- Purpose: stops an infrared emitter from shining straight into the two receivers beside it, on a small board behind a robot's dark window.
- Datum: middle of the board's front face; x along the window, y up, z toward the window.
- Board: 22 x 14 mm. The emitter and a phototransistor stand at (±6.3, 3.2) and look out along z. A remote-control receiver stands between them, within x ±3.5 and y -1.5 to 5.8.
- The leads are soldered at y = -5, and the board must stay free there.
- Window's inner face: z = 5.4 at (0, -3) and 5.2 at (0, 7). It curves 0.24 mm nearer to the board at x = ±8.7.
- Ribs that carry the board stand at x = ±9 and beyond.
- No load but its own weight and bumps; indoor air.
- Four per robot, 800,000 a year.

Light can leak two ways: straight across the board, and by reflection from the window. Two walls, 1.1 mm thick, stand at x = ±3.5 and run from the board toward the window, so that each of the three parts has its own cell. A 1 mm face joins them at z = 3.9 to 4.9. That leaves 0.5 mm to the window at the lower middle and just under 0.1 mm at the upper corners, so the hood doesn't touch it and little light strays.

The face has a 2.8 mm hole over the emitter and another over the phototransistor, and a 7 x 7.3 mm opening for the middle receiver. It is 17.4 mm wide, which clears the ribs by 0.3 mm a side, and it ends at y = -3, above the solder joints.

Black ABS is opaque at this thickness and glues well to the board. The mould opens along z without slides, which matters at 800,000 a year.

The model, in CadQuery:

```python
"""Sensor hood. Here z = 0 is the board's back; its front face, the brief's datum, lies at z = EYE_T = 1."""

import cadquery as cq

DRAFT = 0.6
EYE_L = 22
EYE_H = 14
EYE_T = 1
EYE_PADS = -5
EYE_LENS = (6.3, 3.2)
HOOD_TOP = 5.9


def make_sensor_hood():
    """Opaque walls from an infrared board to the window keep the emitter's light off both receivers."""
    (x, y), half, low = EYE_LENS, EYE_L / 2 - 2.3, EYE_PADS + 2
    high = EYE_H / 2
    mid = (low + high) / 2
    window_low, window_high = low + 1.5, high - 1.2

    plate = (
        cq.Workplane("XY", origin=(0, 0, HOOD_TOP - 1))
        .moveTo(0, mid)
        .rect(2 * half, high - low)
        .moveTo(0, (window_low + window_high) / 2)
        .rect(2 * 3.5, window_high - window_low)
        .pushPoints([(x, y), (-x, y)])
        .circle(2.8 / 2)
        .extrude(1)
    )
    walls = (
        cq.Workplane(cq.Plane((0, mid, HOOD_TOP - 1), (1, 0, 0), (0, 0, -1)))
        .pushPoints([(s * (3.5 + 4.6) / 2, 0) for s in (1, -1)])
        .rect(4.6 - 3.5, high - low)
        .extrude(HOOD_TOP - 1 - EYE_T, taper=DRAFT)
    )
    return plate.union(walls)


result = make_sensor_hood()
```
